Each drive wheel of a floor robot is changed through an arch in the plastic body, and this piece closes the rear part of that arch. Take the floor under the axle as datum. Behind the axle, which is 100 mm up, the arch is an arc of 112 mm radius about it; ahead of the axle its edge runs level at height 212. The body ends 138 mm up, and the arch may stay open ahead of a line from 70 mm ahead at height 212 to 10 mm ahead at height 138. The piece lies against the inside of the flank, a 4 mm HDPE wall that bows by 1 mm over this length. The flank has 5.5 mm holes for M5 screws from outside at height 228, 58 mm ahead of the axle and 89 mm behind it. The tyre, 200 mm in diameter, runs 14 mm inside the flank. Expect spray, knocks from shoes and bare hands at each wheel change. Yearly need: 600.

Only 14 mm separate flank and tyre, so the cover has to be thin, flat and stiff enough not to be kicked into the wheel. I use 3.04 mm aluminium 5052, which doesn't rust when the coat is scratched, and leaves about 10 mm to the tyre. A push of 100 N at the foot, 90 mm below the screws, bends the sheet itself by only about 1 mm. But the HDPE flank that carries it is some thirty times softer in bending. Even if 500 mm of its length shared the load and only 90 mm of its height bent, the same push would swing the foot in by over 20 mm. So as drawn a kick does drive the cover into the wheel, and its lower edge scrapes the tyre until the flank springs out again. Thicker sheet wouldn't help: the flank must be stiffened above the arch. Before the series I'd then kick a fitted cover beside a turning wheel, to see that it stays clear of the tyre.

The screws come from outside, where nobody can hold a nut. Two M5 clinch nuts therefore sit in 6.4 mm holes, 12 mm below the top edge. At height 228 they are clear above the tyre, which ends at 200.

The plate is 171 mm long at the top and 102 mm high. Its top edge reaches 28 mm above the arch, so that it bears on the flank. At the foot its rear edge stops up to 4 mm short of the arc. It stays flat: its ends bear on the flank, whose bow leaves a slit of up to 1 mm between them, and behind a lap of 28 mm that does no harm.

Laser cutting gives the outline with rounded corners. Tumbling breaks the edges for hands, and powder coating follows with the threads masked.

CAD program (build123d, mm):

```python
"""Arch cover. The origin is where its top and rear edges would meet, halfway through the sheet; x runs to the rear and y up, so the axle is at (-101, -140)."""

import math
from build123d import *

CUT = Mode.SUBTRACT


def sin(angle):
    return math.sin(math.radians(angle))


def tan(angle):
    return math.tan(math.radians(angle))


SHEET = 3.04
CLINCH = {4: (5.4, 7.9, 2), 5: (6.4, 8.7, 2), 6: (8.7, 11, 4)}  # self-clinching nuts: hole, body and height
TRIM_Z = 212
BODY_Z0 = 138
STEP_Y = (-70, -10)
ARCH_COVER = (101, 240)
ARCH_SCREW_IN = 12
ARCH_SCREWS = [(x, -ARCH_SCREW_IN) for x in (STEP_Y[0] - ARCH_COVER[0] + ARCH_SCREW_IN, -ARCH_SCREW_IN)]


def outline(points, plane=Plane.XY):
    """A face through corners (u, v) or (u, v, radius)."""
    corners, ends, edges = [Vector(p[0], p[1]) for p in points], [], []
    for k, p in enumerate(points):
        c = corners[k]
        a, b = (corners[k - 1] - c).normalized(), (corners[(k + 1) % len(points)] - c).normalized()
        if len(p) > 2 and p[2]:
            half = a.get_angle(b) / 2
            ends.append((c + a * (p[2] / tan(half)), c + b * (p[2] / tan(half))))
            edges.append(Edge.make_three_point_arc(ends[-1][0], c + (a + b).normalized() * (p[2] / sin(half) - p[2]), ends[-1][1]))
        else:
            ends.append((c, c))
    edges += [Edge.make_line(ends[k - 1][1], ends[k][0]) for k in range(len(ends)) if (ends[k - 1][1] - ends[k][0]).length > 1e-6]
    return plane.location * Face(Wire(edges))


def plate(points, plane, start, end, mode=Mode.ADD):
    """An outline on a plane, extruded between two distances from it."""
    extrude(outline(points, plane.offset(start)), amount=end - start, dir=plane.z_dir, mode=mode)


def disc(d, z0, z1, where=((0, 0),), mode=Mode.ADD):
    """Cylinders along z, at points (x, y) or at places."""
    with Locations(*[(p if isinstance(p, Location) else Pos(*p)) * Pos(0, 0, (z0 + z1) / 2) for p in where]):
        Cylinder(d / 2, z1 - z0, mode=mode)


(rear, top), (front, foot) = ARCH_COVER, STEP_Y
edge = [(rear, top, 8), (front, top, 8), (front, TRIM_Z, 20), (foot, BODY_Z0, 8), (rear, BODY_Z0, 4)]
with BuildPart() as cover_plate:
    plate([(y - rear, z - top, r) for y, z, r in edge], Plane.XY, -SHEET / 2, SHEET / 2)
    disc(CLINCH[5][0], -SHEET, SHEET, ARCH_SCREWS, CUT)

result = cover_plate.part
```
